We need the body of a 10 µL hand pipette, which carries every other part. Sizes are in mm, heights from its foot, x from the plunger's axis towards the thumb's ejector.

- Plunger: 7 rod, whose 10 collar stops upward at 80.5. A 16.5 cup on a 15.8 spring lands at 83.
- Adjuster: M18 x 0.75 ring, foot at 103.5 ± 1.5, O-ring 16 x 1.5 at 112.7.
- Ejector bar: x 11.2 to 17, 8.6 wide, latches stopping under 96.
- Nose carrier, from below: seat 10.2, webs to 40, end radii 9.75 and 7.25 about x 0 and 11, side barbs at 18.8; 30 N up, 25 N down.
- Window: 23 x 7 x 1.1 over 0.25 film, centred at 40 on one side, tabs hooking inside.
- Soft grip: 42 to 103, palm side. Above it the index finger carries the pipette; colour insert there, 18.4 x 12.

Steam at 121 °C, ethanol wipes; 20,000 a year.

One body has to line up plunger, ejector and nose, and come through steam at 121 °C. PP bears that. At 20,000 a year I injection-mould it in one piece, because a split body would put a seam through the M18 thread. A long core draws out of the foot, so the inside narrows upward by 0.5° a side. An unscrewing core forms the neck.

A 2.5 mm deck with a 7.4 mm hole stops the plunger at the top and bottom of its travel: the collar meets it from below, the cup from above. The thread starts at 102 on a 17 mm bore, and that step stops the adjuster 1.5 mm down. The plain 18.5 mm well above leaves the O-ring's 1.5 mm cord about 1.28 mm, a 15% squeeze that holds the setting.

A ledge from 96 to 98.5 guides the ejector bar with 0.2 mm of play and stops its latches. Slots of 7.5 x 2.4 mm take the carrier's barbs. The finger hook is 3.5 mm thick and leaves about 23 mm to the neck.

The model, in CadQuery:

```python
"""Handle."""

import cadquery as cq
from math import asin, cos, degrees, radians, sin, sqrt, tan

DRAFT = 0.5
LEAN = tan(radians(DRAFT))
PLAY = 0.2  # a side, between mouldings that slide
FIT = 0.1  # a side, between mouldings that sit
ACROSS = 15  # more than half the handle's width
FRONT_R, BACK_R, BACK_X = 12.3, 9, 11
LEDGE_Z, TOP_Z, SLOPE, NECK_FLAT = 98.5, 117.6, 9, 10.8
BAND, BAND_EDGE = (13.1, 8.8), [(-14, 6.2), (0, 11), (21, 36)]
SHIELD, SHIELD_EDGE = (12.1, 10.3, 9.5), [(-13, 123), (11, 80.5), (21, 66.5)]
HOOK_X, HOOK_R, HOOK_T, HOOK_END_Z = -21.5, 18, 3.5, 106.3
HOOK_Z = TOP_Z - HOOK_X * tan(radians(SLOPE)) - HOOK_R / cos(radians(SLOPE))
HOOK_PLAN, HOOK_CORNER, HOOK_CROWN = (FRONT_R, 5.5, -45), 5, 0.8
THROAT_R, BLEND_R = 24, 7
WINDOW_Z, WINDOW_L, WINDOW_W, WINDOW_R = 40, 23, 7, 0.6
SCOOP_R, SCOOP_DEEP = 88, 1.2
SLOT_Z, SLOT_W, SLOT_H = 18.8, 7.5, 2.4
MOUTH, ROOM = (10.5, 7.6), (9.7, 7.2)  # front and back radii inside
WALL, SEAT_Z, DECK_Z, NECK_BORE, WELL_D = 2.5, 10.2, 83, 17, 18.5
GRIP_Z, GRIP_X, GRIP_R, BULGE_R = 72.5, -16.8, 11.7, 110
GRIP_EDGE_X, GRIP_TIP_X, GRIP_L, GRIP_STRAIGHT = -4.5, -13, 61, 34
INLAY, SKIN = 0.8, 3.5
INSERT_X = -4.5
INSERT_L = 18.4
INSERT_W = 12
BED_DEEP = 1.8
INSERT_BARB = 0.35
BED_R, BARB_R = HOOK_R - BED_DEEP, HOOK_R - BED_DEEP + 0.6
PANE_Y = SCOOP_DEEP - FRONT_R
PANE_T, PLATE_T = 1.1, 0.25
TAB_T = 1.1
TAB_BARB = 0.4
BACKING_Z, BACKING_Y, KEEL_Y, KEEL_W = 25.5, -8.8, -6.1, 1.4
TABS = ((-1, 3), (1, 2.4))  # end and width: they differ, so that the window goes in one way only
CAP_Z = 135
ROD_D = 7
NUT_Z = 103.5
NUT_D = 18
NUT_PITCH = 0.75
NUT_THREAD_L = 7
TURNS_DOWN = 2
THREAD_Z = NUT_Z - TURNS_DOWN * NUT_PITCH
WELL_Z = THREAD_Z + NUT_THREAD_L
BAR_X, BAR_W, BAR_R = NECK_FLAT + 2 * PLAY, 8.6, 6
LATCH_Z = LEDGE_Z - WALL


def top(x):
    """The height of the handle's sloping top."""
    return TOP_Z - x * tan(radians(SLOPE))


def egg(z, front_r, back_r, back_x=BACK_X):
    """Two circles on the x axis, joined by their tangents, at height z."""
    a, way = asin((front_r - back_r) / back_x), back_x / abs(back_x)
    p, q = (front_r * sin(a), front_r * cos(a)), (back_x + back_r * sin(a), back_r * cos(a))
    return (
        cq.Workplane("XY", origin=(0, 0, z))
        .moveTo(*p)
        .threePointArc((-way * front_r, 0), (p[0], -p[1]))
        .lineTo(q[0], -q[1])
        .threePointArc((back_x + way * back_r, 0), q)
        .close()
    )


def side_view():
    """A workplane on the handle's far side, to extrude across all of it."""
    return cq.Workplane("XZ", origin=(0, ACROSS, 0))


def raised_panel(section, edge, end_z):
    """A skin on the handle, from end_z to a curved and bevelled edge."""
    return (
        side_view()
        .moveTo(*edge[0])
        .threePointArc(edge[1], edge[2])
        .lineTo(edge[2][0], end_z)
        .lineTo(edge[0][0], end_z)
        .close()
        .extrude(2 * ACROSS)
        .intersect(egg(-1, *section).extrude(CAP_Z))
        .faces("%CYLINDER")
        .filter(lambda face: abs(face.normalAt().z) > 0.1)
        .edges()
        .chamfer(1)
    )


def finger_bend(r, angle):
    """A bend of the finger's room, under a crowned face of radius r."""
    inside = HOOK_R - HOOK_T - 1 - r
    return (
        cq.Workplane("XY")
        .moveTo(-r - HOOK_CROWN, ACROSS)
        .threePointArc((-r, 0), (-r - HOOK_CROWN, -ACROSS))
        .lineTo(inside, -ACROSS)
        .lineTo(inside, ACROSS)
        .close()
        .revolve(angle, (0, 0, 0), (0, 1, 0))
    )


def head():
    """The neck, whose sloping top curls down into the finger hook."""
    inner_r = HOOK_R - HOOK_T
    under_z = HOOK_Z + inner_r
    crest = (HOOK_X + HOOK_R * sin(radians(SLOPE)), HOOK_Z + HOOK_R * cos(radians(SLOPE)))
    end = (HOOK_X - sqrt(HOOK_R**2 - (HOOK_END_Z - HOOK_Z) ** 2), HOOK_END_Z)
    throat = (
        finger_bend(THROAT_R, 65)
        .rotate((0, 0, 0), (0, 1, 0), 90)
        .translate((HOOK_X, 0, under_z - THROAT_R))
    )
    finger_room = finger_bend(inner_r, 90).translate((HOOK_X, 0, HOOK_Z)).union(throat)
    part = (
        side_view()
        .moveTo(*end)
        .threePointArc((HOOK_X, HOOK_Z + HOOK_R), crest)
        .lineTo(ACROSS, top(ACROSS))
        .lineTo(ACROSS, HOOK_END_Z)
        .close()
        .extrude(2 * ACROSS)
        .intersect(egg(HOOK_Z, *HOOK_PLAN).extrude(2 * HOOK_R))
        .cut(finger_room)
    )
    part = part.edges("%LINE and <Z and (not |Y)").fillet(HOOK_CORNER)
    part = part.faces("%PLANE").faces("<Y").edges("not %LINE").fillet(0.9)

    # the blend from hook to neck
    width, height = FRONT_R + BLEND_R, BLEND_R + 0.5
    mid_x, mid_z = width - 0.05, 0.3
    front_r, back_r, back_x = HOOK_PLAN
    blend = (
        cq.Workplane("YZ", origin=(0, 0, under_z - BLEND_R))
        .lineTo(mid_x - sqrt(BLEND_R**2 - mid_z**2), 0)
        .threePointArc(
            (mid_x - BLEND_R * cos(radians(45)), mid_z + BLEND_R * sin(radians(45))),
            (width, mid_z + sqrt(BLEND_R**2 - (width - mid_x) ** 2)),
        )
        .lineTo(width, height)
        .lineTo(0, height)
        .close()
        .revolve(180, (0, 0, 0), (0, 1, 0))
        .intersect(egg(HOOK_Z, front_r - 1, back_r - 1, back_x).extrude(HOOK_R))
    )
    flat = (  # the flat behind the neck
        side_view()
        .polyline([(NECK_FLAT, LEDGE_Z), (ACROSS, LEDGE_Z), (ACROSS, TOP_Z), (NECK_FLAT - PLAY, TOP_Z)])
        .close()
        .extrude(2 * ACROSS)
    )
    neck = (
        cq.Workplane("XY", origin=(0, 0, LEDGE_Z))
        .circle(FRONT_R)
        .extrude(under_z - LEDGE_Z - 3)
        .cut(flat)
    )
    return neck.union(part.cut(flat), clean=False).union(blend, clean=False)


def bowed_tube(r):
    bow_x = GRIP_X + BULGE_R
    return (
        cq.Workplane("XY", origin=(bow_x, 0, 0))
        .moveTo(GRIP_R - BULGE_R, 0)
        .circle(r)
        .revolve(40, (0, 0, 0), (0, 1, 0))
        .rotate((bow_x, 0, 0), (bow_x, 1, 0), -20)
    )


def handle_outside():
    above = cq.Workplane("XY", origin=(0, 0, LEDGE_Z)).box(4 * ACROSS, 4 * ACROSS, CAP_Z, centered=(True, True, False))
    return (
        egg(0, FRONT_R, BACK_R)
        .extrude(LEDGE_Z)
        .edges("<Z")
        .fillet(1)
        .union(raised_panel(BAND, BAND_EDGE, 0).edges("<Z").fillet(1.4))
        .union(raised_panel(SHIELD, SHIELD_EDGE, CAP_Z))
        .cut(above)
        .union(head())
        .union(bowed_tube(GRIP_R - SKIN).translate((0, 0, GRIP_Z)))  # a swell under the grip
    )


def handle_room():
    """The inside, up to the deck and behind it up to the ledge, with a step for the carrier."""
    room = egg(SEAT_Z, *ROOM).extrude(LATCH_Z - SEAT_Z, taper=DRAFT)
    neck = cq.Workplane("XY", origin=(0, 0, DECK_Z - WALL)).circle(NECK_FLAT - PLAY).extrude(LEDGE_Z - DECK_Z, taper=-DRAFT)
    room = room.cut(neck)
    height = DECK_Z - BACKING_Z
    spread = 2 * height * LEAN
    for y, width in ((BACKING_Y, WINDOW_W + 1), (KEEL_Y, KEEL_W)):  # a flat backs the window, whose tabs hook behind a keel
        backing = (
            cq.Workplane("XY", origin=(0, y - FRONT_R / 2, BACKING_Z))
            .rect(width, FRONT_R)
            .workplane(offset=height)
            .rect(width + spread, FRONT_R + spread)
            .loft(ruled=True)
        )
        room = room.cut(backing)
    return room.union(egg(0, *MOUTH).extrude(SEAT_Z, taper=DRAFT))


def neck_bore():
    """The way for rod and blow-out cup, the calibration thread, and above it a plain well for the friction ring."""
    hole, bore, well = ROD_D / 2 + PLAY, NECK_BORE / 2, WELL_D / 2
    return (
        cq.Workplane("XZ")
        .polyline([
            (0, DECK_Z - WALL), (hole, DECK_Z - WALL), (hole, DECK_Z), (bore - PLAY, DECK_Z), (bore, THREAD_Z), (NUT_D / 2, THREAD_Z),
            (NUT_D / 2, WELL_Z), (well, WELL_Z + PLAY), (well + (CAP_Z - WELL_Z) * LEAN, CAP_Z), (0, CAP_Z),
        ])
        .close()
        .revolve(360, (0, 0, 0), (0, 1, 0))
    )


def pusher_way():
    """The way for the pusher's bar: flat toward the neck, round behind."""
    bar = cq.Workplane("XY", origin=(BAR_X - PLAY, 0, LATCH_Z)).box(
        2 * BAR_R, BAR_W + 2 * PLAY, WALL, centered=(False, True, False)
    )
    return cq.Workplane("XY", origin=(BACK_X, 0, LATCH_Z)).circle(BAR_R + PLAY).extrude(WALL).intersect(bar)


def grip_zone():
    """All that lies within the grip's outline, outside the floor of its recess."""
    return (
        side_view()
        .moveTo(GRIP_EDGE_X, 0)
        .lineTo(GRIP_EDGE_X, GRIP_STRAIGHT / 2)
        .tangentArcPoint((GRIP_TIP_X, GRIP_L / 2), relative=False)
        .lineTo(GRIP_X - 2, GRIP_L / 2)
        .lineTo(GRIP_X - 2, 0)
        .close()
        .extrude(2 * ACROSS)
        .mirror("XY", union=True)
        .cut(cq.Workplane("XY").cylinder(2 * GRIP_L, FRONT_R - INLAY))
        .cut(bowed_tube(GRIP_R - SKIN))
    )


def insert_zone(play=0):
    """All that lies within the colour insert's outline above its bed, and a barb on each side."""
    tilt, r = degrees(asin(INSERT_X / BARB_R)), INSERT_W / 2 + INSERT_BARB
    barb = (
        cq.Workplane("XZ", origin=(0, 0, BARB_R))
        .polyline([(0, -0.9), (r - 0.7, -0.9), (r, 0), (r - 0.7, 0.9), (0, 0.9)])
        .close()
        .revolve(360, (0, 0, 0), (0, 1, 0))
        .rotate((0, 0, 0), (0, 1, 0), tilt)
    )
    return (
        cq.Workplane("XY", origin=(INSERT_X, 0, BED_R / 2))
        .ellipse(INSERT_L / 2 + play, INSERT_W / 2 + play)
        .extrude(HOOK_R)
        .union(barb)
        .cut(side_view().circle(BED_R).extrude(2 * ACROSS))
    )


def insert_recess():
    return insert_zone(FIT).translate((HOOK_X, 0, HOOK_Z))


bed = (0, PANE_Y + PANE_T + PLATE_T, WINDOW_Z)
scoop = cq.Workplane("YZ", origin=(-ACROSS, PANE_Y - SCOOP_R, WINDOW_Z)).circle(SCOOP_R).extrude(2 * ACROSS)
window = (
    cq.Workplane("XZ", origin=bed)
    .rect(WINDOW_W + 2 * FIT, WINDOW_L + 2 * FIT)
    .extrude(ACROSS)
    .edges("|Y")
    .fillet(WINDOW_R)
)
slot = (
    cq.Workplane("XZ", origin=(0, ACROSS, SLOT_Z))
    .rect(SLOT_W, SLOT_H)
    .extrude(2 * ACROSS)
    .edges("|Y")
    .fillet(0.4)
)

handle = (
    handle_outside()
    .cut(handle_room())
    .cut(neck_bore())
    .cut(pusher_way())
    .cut(grip_zone().translate((0, 0, GRIP_Z)))
    .cut(insert_recess())
    .cut(scoop)
    .cut(window)
)
for side, width in TABS:  # holes for the window's tabs
    tab_hole = (
        cq.Workplane("XZ", origin=bed)
        .center(0, side * (WINDOW_L - TAB_T - TAB_BARB + FIT) / 2)
        .rect(width + 2 * FIT, TAB_T + TAB_BARB + FIT)
        .extrude(-WINDOW_W)
    )
    handle = handle.cut(tab_hole)

result = handle.cut(slot)
```
